This cover closes a humanoid's back between the shoulders. Origin on the floor, midway between the feet; x to its left, y back, z up.

- Frame: M3 threads at x ±132, y 20, z 1238, facing sideways.
- Front skin joins at y -8, the lower back at z 1212.
- Shoulder collars of 110 mm diameter turn about y -8, z 1292; a 45 mm neck turns about x 0, y -8.
- The battery's door, 196 mm wide with its top at z 1244, slides out backward.
- An emergency stop button goes in the middle at z 1290: 16 mm thread, 30 mm head, seated at y 74. It must be easy to hit.
- Gantry hooks reach two eyes at x ±92, z 1329, y 36 to 41, with the cover on.
- Warm air from two fan-cooled computers must escape.
- Yearly volume: 100.

Almost every edge of this cover borders something that moves or comes out, so I start from a smooth 2.5 mm shell and cut the openings from it. The shoulder holes are 112 mm, 1 mm larger all round than the collars. The neck gets 50 mm. The lower edge is notched with 0.5 mm of gap round the battery's door.

The stop button sits in a round well of 39 mm bore. The well guards its stem, while the head still stands out for a flat hand. The floor is 3 mm thick, because people strike it.

Two slots, 22 mm wide and open behind, let the hooks reach the eyes, so the lifting force never touches the plastic. Six slots of 52 x 5 mm beside the button let the air out.

Only two M3 screws hold it, one in each flank. They lie on one line, so they don't keep it from tipping: the edges of the front skin and the lower back do, once the 0.5 mm seams have closed. A blow on the button, 52 mm above that line, therefore bears partly on the front skin's edge. A mould for one such large shell isn't worthwhile at 100 a year; it is printed in PA12 and painted.

CAD program (CadQuery, mm):

```python
"""Upper back cover."""

import math
import cadquery as cq

SHOULDER = (210, -8, 1292)  # where the shoulder's pitch and roll axes cross
NECK_YAW = (0, SHOULDER[1], 1340)
WALL = 2.5  # trunk and leg covers
SEAM = 0.5
ARM_HOLE = 112  # in the torso's flank; the shoulder's collar turns in it
TORSO_ROWS = ((966, -84, 84, -87, 66, 36, 34, 30, 22), (1000, -99, 99, -99, 72, 42, 44, 32, 26), (1043, -117, 117, -112, 78, 50, 50, 32, 28), (1085, -134, 134, -117, 82, 56, 52, 34, 26),
              (1140, -141, 141, -120, 84, 62, 54, 36, 22), (1220, -143, 143, -123, 84, 66, 56, 36, 20), (1280, -143, 143, -117, 82, 66, 54, 34, 20), (1322, -141, 141, -104, 74, 64, 46, 30, 20),
              (1346, -131, 131, -76, 60, 56, 32, 25, 18), (1359, -90, 90, -56, 48, 40, 24, 21, 15), (1367, -48, 48, -42, 32, 22, 18, 16, 10))
CLEAR = 3.4
SINK = 6
FAR = 400


def outline(z, *corners):
    """A polygon at height z, of rounded corners (u, v, radius)."""
    runs = []
    for a, b, c in zip(corners[-1:] + corners[:-1], corners, corners[1:] + corners[:1]):
        p = cq.Vector(b[0], b[1], 0)
        u = (cq.Vector(a[0], a[1], 0) - p).normalized()
        v = (cq.Vector(c[0], c[1], 0) - p).normalized()
        r, half = b[2], u.getAngle(v) / 2
        runs.append((p + u * (r / math.tan(half)), p + (u + v).normalized() * (r / math.sin(half) - r), p + v * (r / math.tan(half))))
    edges = []
    for run, after in zip(runs, runs[1:] + runs[:1]):
        edges.append(cq.Edge.makeThreePointArc(*run))
        if (run[-1] - after[0]).Length > 1e-6:
            edges.append(cq.Edge.makeLine(run[-1], after[0]))
    return cq.Wire.assembleEdges(edges).moved(cq.Location(cq.Vector(0, 0, z)))


def faceted(z, x0, x1, y0, y1, face, cheek, back, r):
    """A trunk's section: a flat front of half width face, bevels cheek deep beside it, blended by 2 r and r, flat sides, rear corners bevelled by back and blended by 1.5 times that."""
    half = (face, y0, 2 * r), (x1, y0 + cheek, r), (x1, y1 - back, 1.5 * back), (x1 - back, y1, 1.5 * back)
    return outline(z, *half, *((-u, v, radius) for u, v, radius in reversed(half)))


def even(rows, count):
    """Rows at even steps, on curves that pass through the given ones and never overshoot them."""
    steps = [math.hypot(b[0] - a[0], max(abs(v - u) for u, v in zip(a[1:5], b[1:5]))) for a, b in zip(rows, rows[1:])]
    rates = [[(v - u) / h for u, v in zip(a, b)] for a, b, h in zip(rows, rows[1:], steps)]
    slopes = [rates[0], *([2 * p * q / (p + q) if p * q > 0 else 0 for p, q in zip(a, b)] for a, b in zip(rates, rates[1:])), rates[-1]]
    out = []
    for i in range(count):
        s, k = i * sum(steps) / (count - 1), 0
        while k < len(steps) - 1 and s > steps[k]:
            s, k = s - steps[k], k + 1
        t, h = s / steps[k], steps[k]
        out.append([(1 + 2 * t) * (1 - t) ** 2 * a + t * (1 - t) ** 2 * h * p + t * t * (3 - 2 * t) * b + t * t * (t - 1) * h * q for a, b, p, q in zip(rows[k], rows[k + 1], slopes[k], slopes[k + 1])])
    return out


def body(rows, wall=0):
    """A smooth solid through rising rows (z, x0, x1, y0, y1, ...). With wall: the room inside it, which runs past the lower end."""
    rows = even(rows, 2 * len(rows) + 2)
    if wall:
        inner = []
        for k, r in enumerate(rows):
            a, b = rows[max(k - 1, 0)], rows[min(k + 1, len(rows) - 1)]
            inset = [wall * min(math.hypot(1, (b[i] - a[i]) / (b[0] - a[0])), 3) * (1 if i % 2 else -1) for i in range(1, 5)]
            shrink = 1 + inset[1] / r[2]
            inner.append([r[0], *(v + d for v, d in zip(r[1:5], inset)), *(v * shrink for v in r[5:])])
        low, high = rows[0][0] - 0.3, rows[-1][0] - wall
        rows = [[low + (r[0] - rows[0][0]) * (high - low) / (rows[-1][0] - rows[0][0]), *r[1:]] for r in inner]
    return cq.Workplane(obj=cq.Solid.makeLoft([faceted(*r) for r in rows]))


DECK_Z = 1146
CHEST_HALF = 44  # from the shoulder axis to the chest plate and the back beam
PLATE = 5
BACK_Y = SHOULDER[1] + CHEST_HALF + PLATE
SIDE_X = SHOULDER[0] - 84 + 2  # middle of the shoulder plates
LIFTING_EYE = (92, 1329)  # two eyes in the back beam take a gantry's snap hooks
STOP_AT = (0, 74, 1290)
POST = (SIDE_X + 4, 20, 1238)
POST_FLOOR = 2  # under the screw's head
BACK_SEAM = 1212
DOOR = (98, DECK_Z - 6, 1244)  # half width, bottom, top

# the torso's shell, with a post and a screw well in each flank
room = body(TORSO_ROWS, WALL)
for side in (1, -1):
    room = room.cut(cq.Workplane("YZ", origin=(side * POST[0], *POST[1:])).circle((SINK + 3) / 2).extrude(side * 90))

part = body(TORSO_ROWS).cut(room)
for side in (1, -1):
    part = part.cut(cq.Workplane("YZ", origin=(side * (POST[0] - 1), *POST[1:])).circle(CLEAR / 2).extrude(side * 90))
    part = part.cut(cq.Workplane("YZ", origin=(side * (POST[0] + POST_FLOOR), *POST[1:])).circle((SINK + 0.4) / 2).extrude(side * 90))
    part = part.cut(cq.Workplane("YZ", origin=(side * (SIDE_X + 3.5), *SHOULDER[1:])).circle(ARM_HOLE / 2).extrude(side * 30))
part = part.cut(cq.Workplane("XY", origin=(*NECK_YAW[:2], 1350)).circle(25).extrude(30))

# the part of it behind the shoulders and above the back's seam
part = part.intersect(
    cq.Workplane("XY", origin=(0, SHOULDER[1] + SEAM / 2, BACK_SEAM + SEAM / 2))
    .box(2 * FAR, FAR, FAR, centered=(True, False, False))
)

# door
part = part.cut(
    cq.Workplane("XZ", origin=(0, 60, (DOOR[1] + DOOR[2]) / 2))
    .rect(2 * (DOOR[0] + SEAM), DOOR[2] - DOOR[1] + 2 * SEAM)
    .extrude(-FAR)
    .edges("|Y")
    .fillet(8 + SEAM)
)

# well of the stop button
x, y, z = STOP_AT
part = (
    part.union(cq.Workplane("ZX", origin=(x, y - 3, z)).circle(22).extrude(11))
    .cut(cq.Workplane("ZX", origin=(x, y - 4, z)).circle(16.3 / 2).extrude(4))
    .cut(cq.Workplane("ZX", origin=STOP_AT).circle(19.5).extrude(20))
)

# lifting eyes
part = part.cut(
    cq.Workplane("XY", origin=(0, BACK_Y - 20 + 50, LIFTING_EYE[1] - 10))
    .pushPoints([(-LIFTING_EYE[0], 0), (LIFTING_EYE[0], 0)])
    .rect(22, 100)
    .extrude(81)
    .edges("|Z")
    .fillet(8)
)

# air outlets
part = part.cut(
    cq.Workplane("XZ", origin=(0, 60, 1290))
    .rarray(124, 12, 2, 3)
    .rect(52, 5)
    .extrude(-FAR)
    .edges("|Y")
    .fillet(2)
)

result = part
```
